A small free-running roller guides the toothed belt of a driving quadcopter's track. It turns on a fixed axle between two plates 20 mm apart, on two flanged ball bearings of 5 × 8 × 2.5 mm, whose flanges are 9.2 mm across and 0.6 mm thick. The belt is 12 mm wide; its teeth point inward, are 1.17 mm high, and their tips run 6 mm from the axis, while the body above them is 1.23 mm thick. The belt must not climb off sideways in a turn, and its back must stay the outermost surface, since it runs on the ground. In a hard landing one roller may take 45 N. Expect grit and water. Production is 100 a year.

Wet grit and a running belt call for a material that neither rusts nor needs oil, so the roller is acetal. A hundred a year don't pay for a mould. Each one is turned and reamed in one chucking, which keeps bore and bed concentric, then parted off and faced.

The bed is 12 mm across and 13 mm wide, which leaves the belt 1 mm of side play. The flanges are 15.6 mm across, so they stand 1.8 mm high: past the teeth and half-way up the belt's body. They hold it sideways but stay below its back.

At 16 mm long, the roller leaves 2 mm to each plate for the bearing flanges and some air. The 7.95 mm bore presses onto the 8 mm bearings. Behind its flange each bearing is 1.9 mm wide, and the bore's chamfer takes 0.3 mm of that. Under 45 N the two seats, 1.6 mm wide each, see about 1.8 MPa, which is little for acetal. The wall under the bed is 2 mm.

The model, in CadQuery:

```python
"""Roller."""

import cadquery as cq

BELT_W = 12
ROLLER_D = 12
ROLLER_FLANGE_D = 15.6
ROLLER_L = 16
ROLLER_FACE = BELT_W + 1
MF85 = (5, 8, 2.5, 9.2, 0.6)
ROLLER_BORE = MF85[1] - 0.05
EDGE_BREAK = 0.3


def roller_blank(d, length):
    return (
        cq.Workplane("XY")
        .workplane(offset=-length / 2)
        .circle(d / 2)
        .circle(ROLLER_BORE / 2)
        .extrude(length)
        .edges("%CIRCLE")
        .chamfer(EDGE_BREAK)
    )


blank = roller_blank(ROLLER_FLANGE_D, ROLLER_L)

# the belt's bed between the flanges
bed = (
    cq.Workplane("XY")
    .workplane(offset=-ROLLER_FACE / 2)
    .circle(ROLLER_FLANGE_D)
    .circle(ROLLER_D / 2)
    .extrude(ROLLER_FACE)
)

result = blank.cut(bed)
```
